This is the floor of the high-voltage room at the front of a package substation. Sizes are in mm: x from the station's centre line, y from the front wall's face, z from the foundation.

- It lies on steel flanges, and is welded to them, with their tops at z = 160: x 8 to 88 and 2360 to 2440, y 0 to 80 and 1095 to 1175.
- It clears corner posts at x 38 to 88 and 2360 to 2410, both y 30 to 80; the side wall, whose back is at x = 2410; the door frame, whose back is at y = 36; and a partition at y = 1123.
- Steel compartment walls stand on it from y = 180 to the partition, welded to both, at x = 360, 980, 1600 and 2220.
- Three single-phase cables, up to 60 thick and carrying 400 A, rise at y = 360, 560 and 760, with x between 610 and 730.
- It carries a fitter, 1000 N, anywhere.
- 120 a year, half of them to the opposite hand.

The plate has to span from flange to flange and still leave a way in for the cables. I cut it from 5 mm S235 by laser and leave it flat, so the opposite hand is the same plate turned over.

All three cables share one opening, 200 x 580 with 80 mm corners. Three round holes would close steel round each phase, and 400 A would heat it. The opening lies midway between two compartment walls, which leaves 210 mm of plate on either side. A fitter at its edge bends that overhang with 210 N·m; spread over about 420 mm of width, that is 120 MPa.

The front corners are notched 6 mm clear of the posts. The front edge stops at y = 40, behind the door frame, and the rear edge meets the partition with 28 mm still on its flange.

CAD program (OpenSCAD, mm):

```openscad
// HV floor. z = 0 is its underside, 160 above the foundation.

$fn = 96;

SHEET = 2;
SEAM = 8;  // half the gap between the modules
WALL_X = 2440;
ROOM = 1125;  // depth of the HV and the LV room
FLOOR_T = 5;
CABLE_HOLE = [580, 200];
CABLE_HOLE_R = 80;
PANEL_D = 30;  // depth of a wall cassette
TUBE = 50;
DOOR_X = 1290;
FRAME_D = 36;
CUBICLE_W = 620;
POLE_Y = 560;
eps = 0.1;

front = FRAME_D + 4;
post = PANEL_D + TUBE + 6;
edge = WALL_X - PANEL_D - 2;

// A centred rectangle with round corners.
module rect(w, h, r) {
    offset(r = r)
        square([w - 2 * r, h - 2 * r], center = true);
}

module opening() {
    translate([DOOR_X - CUBICLE_W, POLE_Y])
        rect(CABLE_HOLE[1], CABLE_HOLE[0], CABLE_HOLE_R);
}

difference() {
    linear_extrude(height = FLOOR_T)
        polygon([
            [SEAM, post],
            [SEAM + post, post],
            [SEAM + post, front],
            [WALL_X - post, front],
            [WALL_X - post, post],
            [edge, post],
            [edge, ROOM - SHEET],
            [SEAM, ROOM - SHEET]
        ]);

    translate([0, 0, -eps])
        linear_extrude(height = FLOOR_T + 2 * eps)
            opening();
}
```
